192 a year, eight in each cargo drone: supports along the inside of two upright plywood walls, in pairs, for battery packs and equipment trays.

Take the line where the wall meets the shelf plane as datum, and measure along it from the middle. The wall is 4 mm thick, with 5.5 mm holes at -110, 0 and +110, 15 mm below the shelf plane, for M5 screws from its far side. Packs and trays sit on the shelf plane. Their M5 screws come from above, 30 mm out from the wall, at ±53 and ±123. Trays are 300 mm long. A pack's body hangs down past the shelf, its flank 41 mm from the wall, so nobody can hold a nut underneath.

Two packs of 11.5 kg rest on a pair. At 3.8 g that is 430 N on each support.

Two faces at right angles, one on the wall and one under the load, call for a standard angle. I saw it from 40 x 25 x 5 extruded 6061-T6 and drill it. The 40 mm leg carries the screw row at 30 mm and stays 1 mm clear of the hanging pack.

Since no nut can be reached, all seven holes are tapped M5. The 5 mm wall gives one diameter of thread.

The load acts 25 mm from the upright leg's inner face: 430 x 25 = 10,750 N mm on a section of 308 x 5² / 6 = 1,283 mm³, or 8 MPa. The same load tips the rail about its lower edge, 10 mm below the wall screws. Each of the three then pulls 430 x 30 / 10 / 3 = 430 N, which M5 holds easily. On the thin plywood, large washers should spread it.

A length of 308 mm supports a tray from end to end.

The model, in OpenSCAD:

```openscad
// Rail. Its corner lies along Y; one leg points along X, one down.

$fn = 96;

BAY = [272, 562];
RAIL = [40, 25, 5, 308];
RAIL_X = 106;
RAIL_HOLES = [-123, -53, 53, 123];
RAIL_SCREWS = [-110, 0, 110];
RAIL_SCREW_DROP = 15;

wide = RAIL[0];
high = RAIL[1];
wall = RAIL[2];
length = RAIL[3];
hole_d = 5;
eps = 0.1;

module angle_bar() {
    rotate([90, 0, 0])
        linear_extrude(length, center = true)
            polygon([[0, 0], [0, -high], [wall, -high], [wall, -wall], [wide, -wall], [wide, 0]]);
}

module hole() {
    translate([0, 0, -eps])
        cylinder(d = hole_d, h = wall + 2 * eps);
}

difference() {
    angle_bar();

    for (y = RAIL_HOLES)
        translate([BAY[0] / 2 - RAIL_X, y, -wall])
            hole();

    for (y = RAIL_SCREWS)
        translate([0, y, -RAIL_SCREW_DROP])
            rotate([90, 0, 90])
                hole();
}
```
